The front of a robot's head needs a dark face through which a depth camera can see, and which carries a ring of light and a brow light; 4,000 a year. It is bonded to the frame's front edge and meets that of the removable helmet; from the lidar's axis at the head's floor (x forward, z up), these follow a line with corners at (98, 57), (76, 32), (54, −4), (55, −43) and (63, −91), the middle three rounded by 120, 36 and 120 mm, and are curved by 300 mm seen from above. The camera sits behind it at z = 26, looking 48° down, while the lidar needs the frame's opening below the floor, about 80 × 65 mm, left free. The light ring is 116 mm high and 102 wide about z = −20, with an LED strip 2.6 × 0.9 mm under a diffuser 3.4 mm wide, and the brow light is 78 mm long at z = 0.

A separate camera window would leave a seam across the face, so I make the whole face one plate of smoked polycarbonate. It is clear enough for the camera, hides what is behind, and takes knocks. It is moulded between a polished cavity and a polished core, because the camera looks through both surfaces.

The plate is 3 mm thick, measured fore and aft, and its outline follows the head. Its opening, about 80 × 66 mm, lies over the frame's, and their tops are level, so the lidar looks through air; a top 3.5 mm lower would leave smoked plate in front of it. The brow light's slot lies close above. With a lower edge as curved as its upper one, it would leave only 0.4 mm of plate over the opening. So its lower edge is straight, 1 mm under z = 0; that leaves 2 mm of plate between them, backed by the edge of the frame's floor. I ask the brow light's designer for a straight lower edge too, 0.9 mm under z = 0: that is 1.6 mm higher than a curved one in the middle, and 0.7 mm at the ends.

The light ring lies in a groove 3.6 mm wide and 1.7 deep. The strip fills the first 0.9 mm and the diffuser the rest, and 1.3 mm of plate stays behind them, so the face remains one piece. A 2.4 mm hole in the groove takes the strip's leads. It lies 0.4 mm inward of the groove's middle, where the diffuser hides it; 0.5 mm further inward it would cut 0.3 mm into the face beside the groove. The brow light stands in a slot right through, with 0.1 mm of play, because its strip lies behind the plate.

The part in CadQuery (millimetres):

```python
"""Face. One plate of smoked polycarbonate, through which the camera looks. It closes the helmet and the frame, and carries both lights.
The origin lies 11.5 in front of the lidar's axis and 416.5 under the top of the head's floor."""

import math
import cadquery as cq

FAR = 600  # beyond any piece
ROUND = 0.42  # the fullness of an elliptic section; 0.9 is nearly square


def outline(work, corners):
    """A closed line of corners (a, b) or (a, b, radius) on a workplane."""
    spots = [cq.Vector(c[0], c[1]) for c in corners]
    turns = []
    for k, (here, corner) in enumerate(zip(spots, corners)):
        if len(corner) == 2:
            turns.append((here,))
            continue
        radius = corner[2]
        back, on = (spots[k - 1] - here).normalized(), (spots[(k + 1) % len(spots)] - here).normalized()
        half = back.getAngle(on) / 2
        leg = radius / math.tan(half)
        turns.append((here + back * leg, here + (back + on).normalized() * (radius / math.sin(half) - radius), here + on * leg))
    work = work.moveTo(turns[0][-1].x, turns[0][-1].y)
    for turn in turns[1:] + turns[:1]:
        work = work.lineTo(turn[0].x, turn[0].y)
        if len(turn) == 3:
            work = work.threePointArc((turn[1].x, turn[1].y), (turn[2].x, turn[2].y))
    return work.close()


def curve(poles):
    """A closed smooth line (a uniform cubic B-spline) inside a polygon of poles."""
    points = [(p + q * 4 + r) * (1 / 6) for p, q, r in zip(poles, poles[1:] + poles[:1], poles[2:] + poles[:2])]
    tangents = [(poles[2] - poles[0]) * 0.5] + [None] * (len(poles) - 1)
    parameters = [float(k) for k in range(len(poles) + 1)]
    return cq.Edge.makeSpline(points, tangents=tangents, periodic=True, parameters=parameters, scale=False)


def eased(rows, count):
    """Rows on curves that pass through the given ones and never overshoot them, closer where the outline turns."""
    gap = lambda p, q: math.hypot(q[0] - p[0], max(abs(v - u) for u, v in zip(p[1:], q[1:])))
    steps = [gap(p, q) for p, q in zip(rows, rows[1:])]
    rates = [[(v - u) / h for u, v in zip(p, q)] for p, q, h in zip(rows, rows[1:], steps)]
    slopes = [rates[0], *([2 * u * v / (u + v) if u * v > 0 else 0 for u, v in zip(p, q)] for p, q in zip(rates, rates[1:])), rates[-1]]
    marks = [0]
    for h in steps:
        marks.append(marks[-1] + h ** 0.6)
    out = []
    for i in range(count):
        s = marks[-1] * i / (count - 1)
        k = min(sum(mark <= s for mark in marks), len(steps)) - 1
        t, h = (s - marks[k]) / (marks[k + 1] - marks[k]), steps[k]
        out.append([(1 + 2 * t) * (1 - t) ** 2 * u + t * (1 - t) ** 2 * h * p + t * t * (3 - 2 * t) * v + t * t * (t - 1) * h * q
                    for u, v, p, q in zip(rows[k], rows[k + 1], slopes[k], slopes[k + 1])])
    return out


def oval(a0, a1, b0, b1, full=ROUND):
    """The poles of a section; full may differ at its two ends: (at a0, at a1)."""
    a, b, wide, high = (a0 + a1) / 2, (b0 + b1) / 2, (a1 - a0) / 2, (b1 - b0) / 2
    p, q = full if isinstance(full, tuple) else (full, full)
    unit = [(-p, -1), (0, -1), (q, -1), (1, -q), (1, 0), (1, q), (q, 1), (0, 1), (-p, 1), (-1, p), (-1, 0), (-1, -p)]
    return [(a + wide * u, b + high * v) for u, v in unit[-2:] + unit[:-2]]


def hull(rows):
    """A smooth solid through rows (z, x0, x1, y0, y1, fullness)."""
    sections = [[r[0], *(v for pole in oval(*r[1:]) for v in pole)] for r in rows]
    wires = [cq.Wire.assembleEdges([curve([cq.Vector(x, y, r[0]) for x, y in zip(r[1::2], r[2::2])])])
             for r in eased(sections, min(max(2 * len(sections), 8), 26))]
    return cq.Workplane(obj=cq.Solid.makeLoft(wires))


HEAD_ROWS = [(331, 28, 64, -11, 11, 0.5), (338, 6, 74, -23, 23, 0.55), (352, -14, 84, -34, 34, 0.6), (380, -50, 94, -45.5, 45.5, (0.5, 0.7)),
             (411, -71, 98, -55.5, 55.5, (0.5, 0.74)), (431, -69, 95, -54.5, 54.5, (0.5, 0.72)),
             (451, -59, 81, -50.5, 50.5, (0.5, 0.64)), (468, -42, 61, -38.5, 38.5, (0.5, 0.54)), (479, -22, 39, -23, 23, 0.46),
             (484, 0, 16, -6, 6, 0.44)]
FACE, FACE_CROWN = [(90, 474), (68, 449, 120), (46, 413, 36), (47, 374, 120), (55, 326)], 300  # x, z of the face's middle line; its radius seen from above
FACE_OPENING = [(0, 347.5), (17, 347.5), (33, 366), (41, 398), (42, 413.5), (30, 413.5)]  # poles y, z of its left half; its top is level with the frame's
LIGHT_RING = [(0, 338), (17, 338), (34, 356), (47, 392), (54, 423), (42, 445), (20, 454)]
RING_WIDTH = 3.4
RING_DEPTH = 1.7
FACE_WALL = 3
LED_LEAD = (50.5, 420)  # y, z of the hole for the strip's leads; the diffuser hides it
BROW, BROW_Z = (39, 2.4, 0.9), 416.5  # half width of the brow light, its height over and under its level, and that level


def face_cut(back=0.0, front=60.0):
    """The room between the face moved back, and moved forward."""
    corners = [*((x - back, *c) for x, *c in FACE), *((x + front, *c) for x, *c in FACE[::-1])]
    axis = FACE[2][0] - FACE_CROWN
    return (
        outline(cq.Workplane("XZ"), corners)
        .revolve(36, (axis, 0, 0), (axis, 1, 0))
        .rotate((axis, 0, 0), (axis, 0, 1), -18)
    )


def face_curve(half, x):
    """A closed line inside the poles of its left half and their mirror images."""
    poles = [*half, (0, half[-1][1]), *((-y, z) for y, z in half[:0:-1])]
    return curve([cq.Vector(x, y, z) for y, z in poles[2:] + poles[:2]])


def face_line(half, grow=0.0):
    """A closed line on the face, grown evenly and drawn out along X."""
    line = face_curve(half, 20)
    points = []
    for k in range(60):
        point, along = line.positionAt(k / 60), line.tangentAt(k / 60)
        points.append((point.y + along.z * grow, point.z - along.y * grow))
    return cq.Workplane("YZ", origin=(20, 0, 0)).spline(points, periodic=True, makeWire=True).extrude(90)


def face_band(width, back, front):
    return (
        face_line(LIGHT_RING, width / 2)
        .cut(face_line(LIGHT_RING, -width / 2))
        .intersect(face_cut(back, front))
    )


def brow_bar(play=0.0):
    """The brow light seen from the front: it tapers to its ends, over a straight lower edge that leaves 2 mm of plate above the opening."""
    half, high, low = BROW
    end, top, foot = half + play, 0.65 * high + play, -low - play
    corners = [(end, foot, 1.2), (end, top, 1.2), (0, 1.15 * high + play, 600), (-end, top, 1.2), (-end, foot, 1.2)]
    return outline(cq.Workplane("YZ", origin=(30, 0, 0)), [(y, BROW_Z + z, r) for y, z, r in corners]).extrude(60)


lead_hole = cq.Workplane("YZ", origin=(30, 0, 0)).center(*LED_LEAD).circle(2.4 / 2).extrude(FAR - 30)

face = (
    hull(HEAD_ROWS)
    .intersect(face_cut(FACE_WALL, 0))
    .cut(face_band(RING_WIDTH + 0.2, RING_DEPTH, 2))
    .cut(face_line(FACE_OPENING))
    .cut(brow_bar(0.1))
    .cut(lead_hole)
)

result = face
```
